Hot refrigerant gas leaves a chiller's rotary compressor at its top and goes to a tee near the condenser. The compressor stands on soft rubber and shakes; the tee is fixed to the frame. 3,000 pipes a year.

Datum: the mouth of the compressor's discharge stub, on its vertical axis. x right, y forward, z up.

- Stub: socket for 7.94 mm tube, 8 mm deep, facing up.
- Tee: the same socket, facing down, at x 55, y 92.5. Its mouth is at z 20.25 and its floor at z 28.25.
- Movement: the compressor runs at 48 turns a second. In transport its feet can shift 1.5 mm before they meet their stops.
- Pressure: 30 bar design.
- Medium: R407C with ester oil; clean and dry inside.
- Keep clear of the compressor's shell, 123 mm across up to z −25; of an upright drier, 19 mm across at x 63, y 55, from z −209 to −109, and the thin pipe above it; and of a deck whose skirt ends at z 45.

The two sockets are only about 110 mm apart, and a direct pipe would be too stiff between a shaking compressor and a fixed tee. So the pipe takes a detour: up from the stub, forward, 158 mm down, across, and 167 mm up into the tee.

For a given movement, bending stress in a leg falls with the square of its length. A 158 mm leg sees about (92.5 / 158)² = a third of what the 92.5 mm forward run alone would.

It is one piece of copper tube, 7.94 × 0.75 mm and about 470 mm long, so the only joints are at its ends. At 30 bar the wall carries 3 × 7.94 / (2 × 0.75) = 16 MPa, which leaves most of the copper's strength for vibration.

All four bends are 90° with a 16 mm radius, so one bending tool makes them all. The falling leg passes 27 mm in front of the compressor's shell. Both ends are straight for more than the 8 mm that the sockets take.

CAD program (CadQuery, mm):

```python
"""Discharge pipe.

The origin is the cabinet's: on the floor, at mid-width, in the rear face. The brief's datum, the mouth of the stub,
lies at (105, 130, 359); the axes point the same way.
"""

from math import cos, radians
import cadquery as cq

Z = cq.Vector(0, 0, 1)
FRAME_T = 1.2
BASE_T = 2
BASE_Z = 52
FLOOR = BASE_Z + BASE_T
DECK_REAR = 235
COIL_Y = 437.5
COIL_Z = 262
COIL_H = 300
TUBE_PITCH = 25
TUBES = 12
ROW_PITCH = TUBE_PITCH * cos(radians(30))
COMPRESSOR = cq.Vector(105, 130, FLOOR)
DISCHARGE_TOP = 305
HOT = (7.94, 0.75, 16)  # diameter, wall, bend radius
SOCKET = 8
TEE_STOP = 6
HOT_LOOP_TOP, HOT_LOOP_Z = 378, 220  # the loops take up the compressor's shake
P_CLIP_T = 0.5
P_CLIP_TAIL = 5
LINER_T = 1.2
HOT_CLIP_D = 8
STANDOFF = 8


def tube_at(row, k, x=0):
    """Condenser tube k, from below, of row 0 (rear) to 2; the middle row is staggered."""
    return cq.Vector(x, COIL_Y + (row - 1) * ROW_PITCH, COIL_Z - COIL_H / 2 + TUBE_PITCH * (k + 0.25 + 0.5 * (row == 1)))


def clip_hole(d):
    """Where the screw of a P-clip round d meets the face that it lies on."""
    r = d / 2 + LINER_T + P_CLIP_T
    return cq.Vector(r + P_CLIP_TAIL, -r, 0)


HOT_TEE = cq.Vector(160, DECK_REAR + FRAME_T - STANDOFF + clip_hole(HOT_CLIP_D).y, tube_at(0, TUBES - 1).z)


def pipe(size, *points):
    """A bent tube through its corners."""
    d, wall, radius = size
    points = [cq.Vector(p) for p in points]
    path = cq.Wire.makePolygon(points).fillet(radius)
    return (
        cq.Workplane(cq.Plane(points[0], normal=points[1] - points[0]))
        .circle(d / 2)
        .circle(d / 2 - wall)
        .sweep(path)
    )


result = pipe(
    HOT,
    COMPRESSOR + Z * (DISCHARGE_TOP - SOCKET),
    (COMPRESSOR.x, COMPRESSOR.y, HOT_LOOP_TOP),
    (COMPRESSOR.x, HOT_TEE.y, HOT_LOOP_TOP),
    (COMPRESSOR.x, HOT_TEE.y, HOT_LOOP_Z),
    (HOT_TEE.x, HOT_TEE.y, HOT_LOOP_Z),
    HOT_TEE - Z * TEE_STOP,
)
```
